A worker lies face down for eight hours on a padded bed in the field, in sweat, dew and soil. This part is the skin of the main pad, under the hips and thighs. The pad's place on the bed board is 380 mm wide and 690 long; take its front edge as datum. The foam on it is a square-edged block, 356 wide, from 12 to 678. It is 57.5 high as far as 230, then falls straight to 24.4 at its rear end. The skin must stay within the board's edges and be wiped clean. 96 are needed a year.

The foam is cut with sharp edges, and nobody should lie on those. The skin has to follow its slope, soften the edges and leave no ledge that holds soil. Cloth, 0.45 mm thick, bends with the foam and can be stretched over the pad's shape, which needs no mould. Only the four upright corners must be cut and sewn: round the foot of a front one, a flat sheet has about 100 mm of cloth where 19 are wanted. The cloth is coated with polyurethane outside, since plain cloth soaks up sweat and can't be wiped clean.

It covers the full 380 by 690, so its sides come down flush with the board. The foam stops 12 short all round, and I use that margin for a 12 mm radius along the upper edges and the upright corners. But cloth can't hold a radius over air: with nothing in the margin, it sinks onto the foam's sharp edges, and the worker lies on them after all. So I ask the foam's designer to enlarge the foam to 379 by 689, with its slope carried on to 23.6 at the rear end, and its own upper edges and upright corners rounded to 11.5. The skin is drawn for that foam, and doesn't suit the square-edged one.

The top is 58 high over the first 230, then slopes to 24. A radius of 100 blends the two, so that no ridge presses across the body where the slope begins. The underside is open, because the board closes it and the foam must go in from there. But if the sides end bare on the board, nothing holds them down or keeps the cloth taut, and dew and soil get in beneath. So the skin has a hem 20 mm wide all round, mitred at the corners, turned in under the foam and glued to the board. It leaves an opening of 340 by 650: the soft foam is folded to go in, and then foam and skin are set on the board together. The hem lies with its coated side down, so the glue is a polyurethane contact adhesive, which holds on the coating as well as on the board.

CAD program (FreeCAD, mm):

```python
"""Body cover."""

import math

import FreeCAD as App
import Part
from FreeCAD import Vector

T_CLOTH = 0.45
BED_WIDE = 380
BODY_PAD = (BED_WIDE, 690, 58, 24, 230)
PAD_EDGE = 12
HEM = 20  # turned in under the foam, and glued to the board


def pad_side(pad, inset=0, below=0):
    """A pad seen from the side: level under the hips, then falling."""
    wide, long, high, low, level = pad
    x = inset - wide / 2
    top = high - inset
    end = low - inset + (high - low) * inset / (long - level)
    radius = 100 - inset
    angle = math.atan2(high - low, long - level)
    middle = Vector(x, level - radius * math.tan(angle / 2), top - radius)
    start, halfway, stop = [
        middle + Vector(0, radius * math.sin(a), radius * math.cos(a)) for a in (0, angle / 2, angle)
    ]
    sides = Part.makePolygon([
        stop,
        Vector(x, long - inset, end),
        Vector(x, long - inset, -below),
        Vector(x, inset, -below),
        Vector(x, inset, top),
        start,
    ])
    bend = Part.Arc(start, halfway, stop).toShape()
    return Part.Face(Part.Wire(sides.Edges + [bend]))


def cushion(pad, inset=0, below=0):
    """The shape of a covered pad, or of what lies so far inside it."""
    piece = pad_side(pad, inset, below).extrude(Vector(pad[0] - 2 * inset, 0, 0))
    edges = []
    for e in piece.Edges:
        c = e.CenterOfMass
        rim = c.z < -below + 0.01
        seam = abs(c.x) < 0.01 and PAD_EDGE < c.y < pad[1] - PAD_EDGE
        if not rim and not seam:
            edges.append(e)
    return piece.makeFillet(PAD_EDGE - inset, edges)


pad = BODY_PAD

piece = cushion(pad)
# the foam goes in here
piece = piece.cut(Part.makeBox(pad[0] - 2 * HEM, pad[1] - 2 * HEM, 2, Vector(HEM - pad[0] / 2, HEM, -1)))
piece = piece.cut(cushion(pad, T_CLOTH, below=-T_CLOTH))  # stops above the hem

result = piece
Part.show(result)
```
